An encoder rides on a motor's shaft, and this part keeps its body from turning. The encoder's front face is the datum, with the shaft axis as centre. It has M3 threads 9.7 to the side and 20.8 above and below. The motor's end shield offers four bosses 10 mm ahead of that face, with M3 threads 36.5 to the side and 7.5 above and below, faced between radii of 31 and 46.5. The shaft, up to 16 mm thick, passes through the middle, and the encoder's 18 mm hub stands 3 mm ahead of its face. The encoder may sit up to 0.6 mm off its place along the shaft, and the shaft runs out slightly; neither may load the encoder's bearings much. Its angle needs a fine adjustment of about a degree each way. It can get as warm as 110 °C. 5,000 a year.

The part must be soft along the shaft and stiff about it. A flat spring does both, so I use 0.3 mm hard 301 strip, punched as a cross and then bent.

Two feet lie on the encoder's face and two wings on the bosses. The middle stands 5 mm off the face and touches neither side, so all four limbs can flex. Each limb has two bends with a radius of 1.8, six times the thickness, which hard strip can take. I estimate 20 N/mm and 400 MPa a millimetre: at 0.6 mm that is 12 N on the bearings and 240 MPa in the strip.

Wings 24 wide and feet 28 wide resist twisting in their own plane. A 20 mm hole clears shaft and hub. The wing holes are slots, 1.5 longer than wide, which gives ±0.75 at a radius of 37, or about 1.2 degrees each way.

The model, in build123d:

```python
"""Torque arm. A crossed stator coupling. Its feet lie on the encoder's face at z = 0 and its wings on the shield; the middle touches neither.
It gives 20 N/mm along the shaft, at 400 MPa a mm, and 450 N/mm across it; round it, it is stiff: 1,400 N m/rad."""

import math
from build123d import *

CLEAR = {3: 3.4, 4: 4.5, 5: 5.5, 6: 6.6}  # ISO 273 medium
ARM_SCREW_AT = (36.5, 7.5)
ARM_BOSS_Z = -217
ENCODER_Z = -227
ENCODER_SCREW_R = 23
ARM_T, ARM_W, ARM_BEND, ARM_STEP, ARM_TIP, ARM_HOLE = 0.3, 24, 1.8, 31, 41.5, 20  # middle and wings
ARM_FOOT_W, ARM_FOOT_STEP, ARM_TOE, ARM_RISE, ARM_SLOT = 28, 15, 25.5, 5, 1.5  # its two feet on the encoder; last, how much longer than wide the wings' slots are
UP = (Align.CENTER, Align.CENTER, Align.MIN)


def polar(r, angle):
    return r * math.cos(math.radians(angle)), r * math.sin(math.radians(angle))


def mirrored(x, y):
    return [(x, y), (-x, y), (-x, -y), (x, -y)]


def outline(corners, plane=Plane.XY):
    """A polygon; a corner with a third number is rounded by it."""
    area = sum(a[0] * b[1] - a[1] * b[0] for a, b in zip(corners, corners[1:] + corners[:1]))
    with BuildSketch(plane) as sketch:
        Polygon(*[c[:2] for c in corners][:: 1 if area > 0 else -1], align=None)
        for x, y, radius in (c for c in corners if len(c) == 3):
            fillet(sketch.vertices().sort_by_distance((x, y, 0))[0], radius)
    return sketch.sketch


ARM_SCREWS = mirrored(*ARM_SCREW_AT)
ENCODER_SCREWS = mirrored(*polar(ENCODER_SCREW_R, 65))
ARM_DROP = ARM_BOSS_Z - ENCODER_Z - ARM_T - ARM_RISE  # the wings lie this far ahead of the middle


def jogged(step, tip, inner, outer, plane):
    """A strip seen edge on: at the height inner in its middle, at outer beyond a step on each side."""
    t, r, up = ARM_T, ARM_BEND, outer > inner
    lower = [(step + t * up, inner, r + t * up), (step + t * up, outer, r + t * (not up)), (tip, outer)]
    upper = [(step + t * (not up), inner + t, r + t * (not up)), (step + t * (not up), outer + t, r + t * up), (tip, outer + t)]
    half = lower + upper[::-1]
    return outline(half + [(-c[0], *c[1:]) for c in half[::-1]], plane)


def arm_corners(tip, toe):
    quarter = [(tip, ARM_W / 2, 2), (ARM_FOOT_W / 2, ARM_W / 2, 1), (ARM_FOOT_W / 2, toe, 2)]
    return [(u * x, v * y, r) for u, v in mirrored(1, 1) for x, y, r in quarter[:: u * v]]


high = ARM_RISE + ARM_DROP + ARM_T
with BuildPart() as arm:
    extrude(jogged(ARM_STEP, ARM_TIP, ARM_RISE, ARM_RISE + ARM_DROP, Plane.XZ), amount=ARM_W / 2, both=True)
    extrude(jogged(ARM_FOOT_STEP, ARM_TOE, ARM_RISE, 0, Plane.YZ), amount=ARM_FOOT_W / 2, both=True)
    with Locations((0, 0, ARM_RISE)):
        Box(ARM_W + 2 * ARM_BEND + 4, ARM_W + 2, ARM_T, align=UP)  # fills the four root radii
    extrude(outline(arm_corners(ARM_TIP, ARM_TOE)), amount=high, mode=Mode.INTERSECT)
    with BuildSketch():
        Circle(ARM_HOLE / 2)
        with Locations(*ENCODER_SCREWS):
            Circle(CLEAR[3] / 2)
        with Locations(*ARM_SCREWS):
            SlotCenterToCenter(ARM_SLOT, CLEAR[3], rotation=90)  # slots for the fine adjustment of the encoder's angle
    extrude(amount=high, mode=Mode.SUBTRACT)

result = arm.part
```
